We need the seal for the battery door in the tail of an outdoor robot. Take the centre of the door opening as datum. The opening is 92 high and 176 wide, with 4 mm corners. The door is a flat plate of 3 mm aluminium, 108 high and 224 wide, with 8 mm corners. Four thumb screws hold it, at 32 mm above and below centre and 100 mm to each side. They're M5, and run into press-in nuts in the tail that are open to the inside of the robot.

Round each screw a 12 mm washer, 1.6 mm thick, is stuck to the door and sets its distance from the tail. The seal stays on the door and must keep rain out. The door is opened at every battery change, by hand, so closing it mustn't take much force. We build 30 robots a year.

The washers fix the closed gap at 1.6 mm at the screws, so the seal has to start thicker and give way easily. I choose soft closed-cell foam 2.4 mm thick: it's squeezed by a third there, which thumb screws can do, and it doesn't soak up water.

Between the screws the door bows. At 30 kPa, which is typical of soft sponge at that squeeze, the strips above and below the opening push with 2 × 8 × 200 × 0.03 = 96 N over the 200 mm span. On a plate 108 × 3 mm (I = 243 mm⁴, E = 70,000 MPa) that would make 5 × 96 × 200³ / (384 × 70,000 × 243) = 0.59 mm, and about 0.37 mm once the foam has eased. The gap is then about 2.0 mm at mid-span and the squeeze about 18%, which is enough against rain. Firmer foam would bow the door further and lose that squeeze, so order a sheet that needs no more than 30 kPa.

The outline follows the door, 108 × 224 mm, and the inside follows the opening. That leaves a land of 8 mm above and below and 24 mm at the sides, where the screws are. Each washer gets a 12.5 mm hole, so foam never lies under it and the gap stays true. Between hole and opening 5.75 mm of foam remains, so water that creeps in along a screw can't spread from there to the opening. It can still follow the thread through the open nut into the robot, and this seal can't stop that: the four nuts must be changed to closed-end M5 press-in nuts before the tail is made.

One piece has no joints to leak. It's laser cut from self-adhesive sheet, which needs no cutting die for 30 a year.

The part in CadQuery (millimetres):

```python
"""Door gasket, lying flat: x runs up the door and y across it from the opening's centre, and z = 0 is the face stuck to the door."""

import cadquery as cq

gasket_t = 2.4
washer_d = 12
washer_hole = washer_d + 0.5
door_opening = (92, 176)
door_lap = (8, 24)
door_screws = (64, 200)


def grid(size, centre=(0, 0)):
    return [(centre[0] + a * size[0] / 2, centre[1] + b * size[1] / 2) for a in (-1, 1) for b in (-1, 1)]


def door_outline():
    return cq.Sketch().rect(*(size + 2 * lap for size, lap in zip(door_opening, door_lap))).vertices().fillet(8)


gasket = cq.Workplane("XY").placeSketch(door_outline()).extrude(gasket_t)
opening = cq.Workplane("XY").rect(*door_opening).extrude(gasket_t).edges("|Z").fillet(4)
screw_holes = cq.Workplane("XY").pushPoints(grid(door_screws)).circle(washer_hole / 2).extrude(gasket_t)

result = gasket.cut(opening).cut(screw_holes)
```
